Please design the fixed half of the hinge that joins a drone's rear arm to its frame. Measure z outward along the arm from the hinge pin; x points to the side the arm folds to.

- **Frame:** bore 22.1 mm, 34 deep, its face at z = −26. A 3.4 mm screw hole enters it at z = −43, at +70° from x on one side of the aircraft and −70° on the other.
- **Moving half:** a lug 9 mm wide on a 5 × 18 mm pin at x = 8.5. The halves butt at z = 0 when open, and the arm folds 116°.
- **Locking sleeve:** its bore seats on a cone, 28 mm across at z = −11 and 30 at z = −19.
- **Harness:** about 6 mm thick; a rubber plug made for a 16 mm bore closes the inner end of its passage.

The motor pulls up with 90 N at z = 270. Outdoors, wet, −20 to 50 °C. We need 40,000 a year.

At the frame's face the arm applies 90 × 296 mm = 26.6 N m. A tube 22 mm outside and 16 inside has a section modulus of 753 mm³ there, so the stress is about 35 MPa. A380 stands that with a wide margin, and die casting forms the ears at this volume, and a tapered, smaller hole for the bore. The bore is drawn parallel, so it is drilled out to 16 mm. The cone and spigot are then turned, and the pin hole is reamed, because these surfaces set the arm's direction.

The spigot fills the bore's 34 mm and leaves 0.05 mm all round for adhesive. Four radial 3 mm holes halfway along include both screw angles, so one piece serves left and right.

Two ears stand 9.4 mm apart and leave the lug 0.2 mm each side. They are rounded about the pin, and the flat at z = 0 is the open stop. With the pin 8.5 mm off centre, the lug leaves 11 mm of the 16 mm bore free, and the 6 mm harness passes beside it.

The part in FreeCAD (millimetres):

```python
"""Rear root."""

import math
import FreeCAD as App
import Part
from FreeCAD import Vector

LEFT = Vector(0, 1, 0)
REAR_SHANK = 26
FOLD_RANGE = 116
FOLD_ROLL = 20  # front arms fold back and down, rear arms forward and up
PIN_OFFSET = 8.5
PIN_D = 5
FOLD_D, EAR_HALF, CABLE_BORE = 28, 4.7, 16
LUG_R = FOLD_D / 2 - PIN_OFFSET
SPIGOT_D = 22
SPIGOT_L = 34
CONE_D, LOCK_FROM, LOCK_TO = 30, -19, -11  # the thread drives the sleeve onto this cone of the root


def lean(length, draft):
    return abs(length) * math.tan(math.radians(draft))


def polar(radius, angle):
    return radius * math.cos(math.radians(angle)), radius * math.sin(math.radians(angle))


def span(x0, x1, y0, y1, z):
    return Part.makePolygon([Vector(x0, y0, z), Vector(x1, y0, z), Vector(x1, y1, z), Vector(x0, y1, z), Vector(x0, y0, z)])


def turned(profile):
    """Revolves a profile of (diameter, height) about the z axis."""
    points = [Vector(-d / 2, 0, z) for d, z in profile]
    section = Part.Face(Part.makePolygon(points + points[:1]))
    return section.revolve(Vector(0, 0, 0), Vector(0, 0, 1), 360)


FOLD_ROLLS = (-FOLD_ROLL, 180 + FOLD_ROLL, 180 - FOLD_ROLL, FOLD_ROLL)


def root_profile(shank):
    end = -shank - SPIGOT_L
    return [(FOLD_D, LUG_R), (FOLD_D, LOCK_TO), (CONE_D, LOCK_FROM), (27.6, LOCK_FROM - 1.2),
            (27.6, -shank), (SPIGOT_D, -shank), (SPIGOT_D, end + 0.8), (SPIGOT_D - 1, end)]


def fold_relief():
    """What the root with two ears loses so that it can fold."""
    room, stop = LUG_R + 0.2, 90 - FOLD_RANGE
    pin = Vector(PIN_OFFSET, -20, 0)
    out_x, out_z = polar(20, stop)
    back_x, back_z = polar(LUG_R, stop - 90)
    out, back = Vector(out_x, 0, out_z), Vector(back_x, 0, back_z)

    # the slot between the ears widens upward
    inset = lean(30, 0.6)
    slot = Part.makeLoft([
        span(-40 + i, 40 - i, -EAR_HALF + i, EAR_HALF - i, z) for z, i in ((-30, inset), (30, -inset))
    ], True, True)
    swing = Part.Face(Part.makePolygon([pin + back, pin + back + out, pin + out - back, pin - back, pin + back]))
    sweep = Part.makeCylinder(room, 40, pin, LEFT).fuse(swing.extrude(LEFT * 40))
    slot = slot.common(sweep)

    # above the pin only the round of the ears stays
    top = Part.makeBox(60, 40, 20, Vector(PIN_OFFSET - 30, -20, 0))
    top = top.cut(Part.makeCylinder(LUG_R - 0.05, 40, pin, LEFT))
    return slot.fuse(top).removeSplitter()


def root_screw_ways():
    return [Vector(*polar(1, 90 - roll), 0) for roll in FOLD_ROLLS]


shank = REAR_SHANK

root = turned([*root_profile(shank), (CABLE_BORE, -shank - SPIGOT_L), (CABLE_BORE, LUG_R)])
root = root.cut(fold_relief())
root = root.cut(Part.makeCylinder(PIN_D / 2, 40, Vector(PIN_OFFSET, -20, 0), LEFT))
for way in root_screw_ways():  # one hole for each corner of the frame
    root = root.cut(Part.makeCylinder(3 / 2, SPIGOT_D, Vector(0, 0, -shank - SPIGOT_L / 2), way))

result = root.removeSplitter()
Part.show(result)
```
